- Joins a drone's landing leg to the underside of its hub plate.
- Leg: a tube, 20 mm outside with a 1.5 mm wall, leaning 24 degrees from upright, its foot outward.
- Datum: the point where the leg's axis meets the plate's underside.
- Three M4 screws come down through the plate: 12 mm to each side, and 10 mm toward the hub's centre. Each reaches 8 mm below the plate.
- A cover passes outboard, 17 to 20 mm below the plate, and leaves 17 mm from the leg's axis.
- Hard landing, level: at most 280 N up the leg; allow 12 N m of bending. If this leg lands alone: allow four times as much.
- In flight the tank hangs on the legs, so the leg mustn't pull out.
- Mud and crop chemicals; 1,200 a year.

The part has to turn a slanted tube into a level face. Turned from 6061-T6 bar along the leg's axis, it needs only one slanted cut: the top is milled at 24 degrees on an angle plate and tapped there.

The head is 38 mm across, to spread the screws' pull, and 18 mm deep on the axis. That leaves solid metal under the three M4 threads, 10 mm deep, before the leg's bore begins. The worst bending, 48 N m, pulls a screw with about 1 kN.

Below the head the socket narrows to 30 mm, which passes the cover. A 20.1 mm bore holds 34 mm of leg in a wall of about 5 mm. One countersunk M3 screw goes across socket and leg, 42 mm down, and threads into the far wall, so the tank's weight can't draw the leg out. It is anodised with its fits masked.

The part in build123d (millimetres):

```python
"""Leg socket. The datum is the origin and z runs up the leg's axis, so the plate's underside is the slanted top; the hub's centre lies toward -y."""

from build123d import *

PITCH = {3: 0.5, 4: 0.7, 5: 0.8, 6: 1, 8: 1.25, 12: 1.75}
CLEAR = {3: 3.4, 4: 4.5, 5: 5.5, 6: 6.6, 8: 8.4}
LEAD_IN = 0.4
LEG_D = 20
LEG_SPLAY = 24
LEG_BORE, SOCKET_TAP, SOCKET_CSK = LEG_D + 0.1, 10, 7
SOCKET_HEAD, SOCKET_D, SOCKET_L, SOCKET_PIN, SOCKET_SCREWS = (38, 18), 30, 52, 42, ((-12, 0), (12, 0), (0, -10))
TO_X = Rot(0, 90, 0)
UP = (Align.CENTER, Align.CENTER, Align.MIN)


def outline(points, plane=Plane.XY, radius=0):
    """A polygon on a plane, its corners rounded."""
    with BuildSketch(plane) as sketch:
        Polygon(*points, align=None)
        if radius:
            fillet(sketch.vertices(), radius)
    return sketch.sketch


def turned(*points, mode=Mode.ADD):
    """Revolves a half section of (radius, z) about Z."""
    revolve(outline(points, Plane.XZ), Axis.Z, mode=mode)


def rod(d, z0, z1, mode=Mode.ADD):
    with Locations((0, 0, min(z0, z1))):
        Cylinder(d / 2, abs(z1 - z0), align=UP, mode=mode)


def cone(d0, d1, z0, z1, mode=Mode.ADD):
    with Locations((0, 0, min(z0, z1))):
        Cone(*((d0 / 2, d1 / 2) if z0 < z1 else (d1 / 2, d0 / 2)), abs(z1 - z0), align=UP, mode=mode)


def hole(d, z0, z1):
    rod(d, z0, z1, Mode.SUBTRACT)


def lead_in(d, z, inward):
    """Chamfers the mouth of a bore."""
    cone(d + 2 * LEAD_IN, d, z, z + inward * LEAD_IN, Mode.SUBTRACT)


def pilot_depth(m, depth):
    return depth + 2 * PITCH[m]


def tapped(m, depth):
    """A blind thread down from z = 0, with its pilot and the drill's point."""
    core, end = m - PITCH[m], -pilot_depth(m, depth)
    hole(m, 0, -depth)
    hole(core, 0, end)
    cone(core, 0, end, end - 0.3 * core, Mode.SUBTRACT)


SOCKET = ((0, -SOCKET_L), (SOCKET_D / 2 - 1, -SOCKET_L), (SOCKET_D / 2, 1 - SOCKET_L), (SOCKET_D / 2, -SOCKET_HEAD[1] - 3), (SOCKET_D / 2 + 3, -SOCKET_HEAD[1]),
          (SOCKET_HEAD[0] / 2, -SOCKET_HEAD[1]), (SOCKET_HEAD[0] / 2, 9), (0, 9))

top = Rot(-LEG_SPLAY, 0, 0)
with BuildPart() as socket:
    turned(*SOCKET)
    split(bisect_by=Plane(top), keep=Keep.BOTTOM)
    hole(LEG_BORE, -SOCKET_L, -SOCKET_HEAD[1])
    lead_in(LEG_BORE, -SOCKET_L, 1)
    with Locations([top * Pos(*at) for at in SOCKET_SCREWS]):
        tapped(4, SOCKET_TAP)
    with Locations(Pos(0, 0, -SOCKET_PIN) * TO_X):
        hole(CLEAR[3], 0, SOCKET_D)
        hole(3, -SOCKET_D, 0)
        cone(SOCKET_CSK, CLEAR[3], SOCKET_D / 2, (SOCKET_D - SOCKET_CSK + CLEAR[3]) / 2, Mode.SUBTRACT)

result = socket.part
```
